A vacuum flask needs a removable seal between its mouth and a glass stem that hangs through it. Heights are from the top of the mouth.

- Mouth: 33 mm across at the top, narrowing by 0.14 mm of radius per millimetre to a straight 32 mm bore.
- Stem: 15 mm across, smooth, on the mouth's axis. It swells into a bowl from 26 mm above the mouth; stay below that.
- Vacuum of 1 bar pulls the seal inward with about 86 N. It must not be drawn through.
- Pushed in, pulled out and fitted to the wet stem by hand, so it needs something to grip.
- Splashes of water, ethanol and solvents; autoclave at 121 °C.
- 5,000 a year.

Silicone stands 121 °C and yields to the small errors of blown glass. Water and ethanol do it no harm, but hydrocarbons and chlorinated solvents swell it: after a splash of these, take it out and let it dry before it is used again. It is compression moulded, parted at the wide end so that no flash line crosses the sealing cone.

The cone has the mouth's own taper, from 28.5 to 40 mm across over 41 mm. With 19.5 mm of it in the flask, it is about 0.5 mm a side larger than the mouth. Vacuum draws it in and tightens it, and its 40 mm end can't follow through a 33 mm mouth. The other 21.5 mm stands out as a grip and ends below the bowl.

The bore is 14.5 mm, 0.25 mm a side tight on the stem. Both its ends are rounded to 1.5 mm, so the glass enters without cutting the rubber.

The part in build123d (millimetres):

```python
"""Stopper; z = 0 is its narrow end, 19.5 mm below the top of the mouth."""

from build123d import *

STOPPER_TOP_R = 20
STOPPER_FOOT_R = 14.25
STOPPER_H = 41
STOPPER_EDGE = 0.6
STOPPER_BORE_R, STOPPER_LEAD_IN = 7.25, 1.5  # 0.25 a side tight on the stem

with BuildPart() as stopper:
    Cone(STOPPER_FOOT_R, STOPPER_TOP_R, STOPPER_H, align=(Align.CENTER, Align.CENTER, Align.MIN))
    Hole(STOPPER_BORE_R)
    rims = stopper.edges().filter_by(GeomType.CIRCLE).sort_by(SortBy.RADIUS)
    fillet(rims[2:], STOPPER_EDGE)
    fillet(rims[:2], STOPPER_LEAD_IN)

result = stopper.part
```
